- Raised edge of a crane's lifting platform, between its end beam and the gap where a fork lies. It stiffens the joist beneath.
- Datum: the end beam's inner face, and the joist's top.
- Joist: hollow section 100 wide, 80 high, 10 wall, running on under the whole length.
- End beam: 150 high above the joist.
- Fork gap: begins 1,117 from the end beam; nothing may project into it.
- A cross tube, 100 wide and 150 high, meets the rim's inner side at the gap.
- Load: bending of the platform from the rated load and its own weight, up to 45 kN m across the gap, shared with five joists: the one under the rims at each side, and three between them that are 100 wide, 200 high, 8 wall.
- 40 a year, indoors.

On its own, the 80 mm joist is shallow. Welding a 150 mm tube along its top makes the two act as one section 230 deep, with nearly twelve times the joist's stiffness. That is the rim's main work.

The outside follows its neighbours: 100 wide like the joist, and 150 high so that its top is level with the end beam and the cross tube. The wall is only 6 mm, because the depth does the work.

It is S355 hollow section, sawn square to 1,117. One end is welded to the end beam, and the other stops at the fork gap. That free end can carry no bending, so the joists alone take the load onward. It stays open, which also vents the tube during welding; no hole is drilled.

The model, in CadQuery:

```python
"""Inner rim. It lies along Z, from the fork gap at Z = 0 to the end beam's inner face, with Y up; the origin is in the middle of the section, 75 over the joist's top."""

import cadquery as cq

TUBE_CORNER = 1.5  # outer corner radius, in walls
STATION_PITCH = 1640  # from the platform's middle to each fork's centre line
STACKER_L = 7650
FORKS_X = [STACKER_L / 2 + k * STATION_PITCH for k in (-1, 1)]
RIM_TUBE = (100, 150, 6)
END_BAR = (50, 150)
YOKE_X, YOKE_T, SHIM_T = 760, END_BAR[0], 20  # the platform hangs from a yoke at each end, with a shim between yoke and end beam
PLATFORM_END = YOKE_X + YOKE_T + SHIM_T
FORK_NOTCH = (-112, 188)  # the gap in the rim, from a fork's centre line
RIM_STARTS = [PLATFORM_END + END_BAR[0], *(x + FORK_NOTCH[1] for x in FORKS_X)]
RIM_ENDS = [*(x + FORK_NOTCH[0] for x in FORKS_X), STACKER_L - PLATFORM_END - END_BAR[0]]
RIM_L = [end - start for start, end in zip(RIM_STARTS, RIM_ENDS)]


def tube(section, length):
    """A sawn length of hollow section along Z."""
    w, h, wall = section
    bore = (
        cq.Workplane("XY")
        .rect(w - 2 * wall, h - 2 * wall)
        .extrude(length)
        .edges("|Z")
        .fillet((TUBE_CORNER - 1) * wall)
    )
    return (
        cq.Workplane("XY")
        .rect(w, h)
        .extrude(length)
        .edges("|Z")
        .fillet(TUBE_CORNER * wall)
        .cut(bore)
    )


result = tube(RIM_TUBE, RIM_L[2])
```
